Job: tie together the three rails at the foot of a mast's moving stage.

Measure x from the middle, y rearward from the back faces of the side rails, and z from the stage's foot.
- The side rails' back faces span x = 345 to 435 mm on each side, at y = 0.
- The centre rail's back is at y = 63 mm, 140 mm wide.
- Two roller stubs, 70 mm in diameter, are welded to the back of the centre rail at z = 70 and 860 mm. They point rearward, and a welder must reach all round them.
- A fixed rail passes behind the middle at y = 75 mm.
- A sensor's reflector tab is to sit on your top edge at z = 1,130 mm.

With the load out to one side, the two stubs are pushed opposite ways with about 29 kN each. Twenty are needed a year.

The rails' backs lie in two planes 63 mm apart, so one sheet has to step back in the middle. I fold it from 6 mm S355 with four bends of about 26°. The middle is flat out to x = 225 mm, slopes forward to 355 mm and lies on the side rails to 425 mm. Its edges stop 10 mm inside the rail's edge, which leaves a ledge for the weld.

The back of the middle comes to y = 69 mm, 6 mm clear of the fixed rail. A thicker sheet would use up that gap.

The stubs' 29 kN pass through the sheet as shear: over roughly 850 x 6 mm that is 6 MPa.

Two 90 mm holes let the stubs through, with a 10 mm ring around each for the weld. The sheet is 1,130 mm high, to carry the tab.

The model, in FreeCAD:

```python
"""Lower mast wall.

The back faces of the side rails, y = 0 in the brief, lie at y = 645 here.
"""

import math
import FreeCAD as App
import Part
from FreeCAD import Vector

SIDES = (-1, 1)
BACK = Vector(0, 1, 0)
UP = Vector(0, 0, 1)
RAIL = (140, 45, 16)
INNER_RAIL_Y = 575
INNER_BACK = INNER_RAIL_Y + RAIL[0] / 2
SIDE_ROLLER_Z = (70, 860)
STUB_WAY_D = 90  # in the wall, to weld a stub to the centre rail
WALL_Y, WALL_KNEE, WALL_FOOT, WALL_T, WALL_R = 708, 225, (355, 425), 6, 10  # folded back wall of the inner stage
WALL_SLOPE = math.atan2(WALL_Y - INNER_BACK, WALL_FOOT[0] - WALL_KNEE)
LOWER_WALL_Z = (0, 1130)


def length(span):
    return span[1] - span[0]


def symmetric(*half):
    """The corners of a whole outline from those of its right half."""
    return [*half, *[(-c[0], *c[1:]) for c in reversed(half)]]


def shape(*corners):
    """A polygon; a third number rounds that corner."""
    points = [Vector(c[0], c[1], 0) for c in corners]
    arcs, ends = [], []
    for i, (point, corner) in enumerate(zip(points, corners)):
        start = end = point
        arc = None
        if len(corner) > 2:
            radius = corner[2]
            back = (points[i - 1] - point).normalize()
            ahead = (points[(i + 1) % len(points)] - point).normalize()
            half = back.getAngle(ahead) / 2
            start = point + back * (radius / math.tan(half))
            end = point + ahead * (radius / math.tan(half))
            middle = point + (back + ahead).normalize() * (radius / math.sin(half) - radius)
            arc = Part.Arc(start, middle, end).toShape()
        arcs.append(arc)
        ends.append((start, end))
    edges = []
    for i, arc in enumerate(arcs):
        if arc:
            edges.append(arc)
        edges.append(Part.LineSegment(ends[i][1], ends[(i + 1) % len(ends)][0]).toShape())
    return Part.Face(Part.Wire(edges))


def folded(thickness, *path):
    """The edge of a bent sheet along its middle line; a third number is the inside radius of that bend."""
    points = [Vector(p[0], p[1], 0) for p in path]
    ways = [(b - a).normalize() for a, b in zip(points, points[1:])]
    sides = {-1: [], 1: []}
    for point, corner, before, after in zip(points, path, [ways[0], *ways], [*ways, ways[-1]]):
        mean = (before + after).normalize()
        mitre = Vector(-mean.y, mean.x, 0) * (thickness / 2 / mean.dot(after))
        for s in SIDES:
            radius = [r + thickness * (s * before.cross(after).z < 0) for r in corner[2:]]
            place = point + mitre * s
            sides[s].append((place.x, place.y, *radius))
    return shape(*sides[-1], *reversed(sides[1]))


def beside_wall(off, x):
    """Knee and end of a line that runs so far in front of the inner stage's wall, out to x."""
    knee = WALL_KNEE - off * math.tan(WALL_SLOPE / 2)
    return (knee, WALL_Y - off), (x, WALL_Y - off - (x - knee) * math.tan(WALL_SLOPE))


zs = LOWER_WALL_Z
stubs = SIDE_ROLLER_Z

knee, foot = beside_wall(-WALL_T / 2, WALL_FOOT[0] + WALL_T / 2 * math.tan(WALL_SLOPE / 2))
profile = folded(WALL_T, *symmetric((WALL_FOOT[1], foot[1]), (*foot, WALL_R), (*knee, WALL_R)))
wall = profile.extrude(UP * length(zs))
for z in stubs:
    wall = wall.cut(Part.makeCylinder(STUB_WAY_D / 2, WALL_T, Vector(0, WALL_Y, z), BACK))

result = wall
Part.show(result)
```
